A robot mower's electronics sit in a plastic tub under a flat-rimmed lid, and this part keeps hose jets (IPX6) out of the joint. It lies in a groove in the tub's rim, 5.7 mm wide and 2.3 mm deep, which the lid closes face to face. The groove runs from 1.5 mm inside to 4.2 mm outside a line through x, y = (±140, -388), (±140, -305), (±158, -275), (±158, -135), (±128, -88) and (±128, 92), measured in mm from the middle of the rear axle; the corners are rounded at 26, 30, 30, 30, 30 and 20 mm. Sixteen screws outside the groove pull the lid down, up to 150 mm apart, so the closing force must stay low. We need 20,000 a year.

The lid is a plastic plate held at points up to 150 mm apart, so a stiff seal would bow it open between screws. Soft closed-cell foam needs little force and doesn't soak up water.

I make it 3.2 mm high. The closed groove leaves 2.3 mm, so it is squeezed by 0.9 mm, or 28%. It is 5.2 mm wide, which leaves 0.25 mm on each side for laying it in by hand. Its section is 5.2 x 3.2 = 16.6 mm², more than the groove's 13 mm². Solid rubber of this size would hold the lid up, while foam gives up volume as it closes.

The ring is die-cut in one piece from sheet, about 324 x 488 mm outside. That wastes the middle of the sheet, but a strip laid round the groove would have a butt joint, the likeliest place for a leak.

CAD program (build123d, mm):

```python
"""Main seal."""

import math
from build123d import *

def mirrored(half):
    """A whole outline from the corners of its +x half."""
    return [*half, *((-x, *rest) for x, *rest in reversed(half))]


TUB = mirrored([(140, -388, 26), (140, -305, 30), (158, -275, 30), (158, -135, 30), (128, -88, 30), (128, 92, 20)])
GROOVE = (-1.5, 4.2)
SEAL_HEIGHT = 3.2
SEAL_EDGES = (GROOVE[1] - 0.25, GROOVE[0] + 0.25)


def outline(corners, grow=0, z=0):
    """The wire round corners (x, y, radius), offset outward by grow."""
    points = [Vector(c[0], c[1], z) for c in corners]
    hand = math.copysign(1, sum(a.cross(b).Z for a, b in zip(points, points[1:] + points[:1])))
    bends = []
    for k, point in enumerate(points):
        u, v = (point - points[k - 1]).normalized(), (points[(k + 1) % len(points)] - point).normalized()
        turn = math.atan2(u.cross(v).Z, u.dot(v))
        point += Vector(u.Y + v.Y, -u.X - v.X) * (hand * grow / (1 + u.dot(v)))
        radius = corners[k][2] if len(corners[k]) > 2 else 0
        radius = radius and max(radius + grow * hand * math.copysign(1, turn), 0.2)
        run = radius * math.tan(abs(turn) / 2)
        bends.append((point - u * run, point + (v - u).normalized() * (radius / math.cos(turn / 2) - radius), point + v * run, radius))
    edges = []
    for (start, middle, end, radius), following in zip(bends, bends[1:] + bends[:1]):
        if radius:
            edges.append(Edge.make_three_point_arc(start, middle, end))
        edges.append(Edge.make_line(end, following[0]))
    return Wire(edges)


CUT = Mode.SUBTRACT


def ring_of(corners, outer, inner, thick):
    with BuildPart() as ring:
        with BuildSketch():
            add(Face(outline(corners, outer)))
            add(Face(outline(corners, inner)), mode=CUT)
        extrude(amount=thick)
    return ring.part


result = ring_of(TUB, *SEAL_EDGES, SEAL_HEIGHT)
```
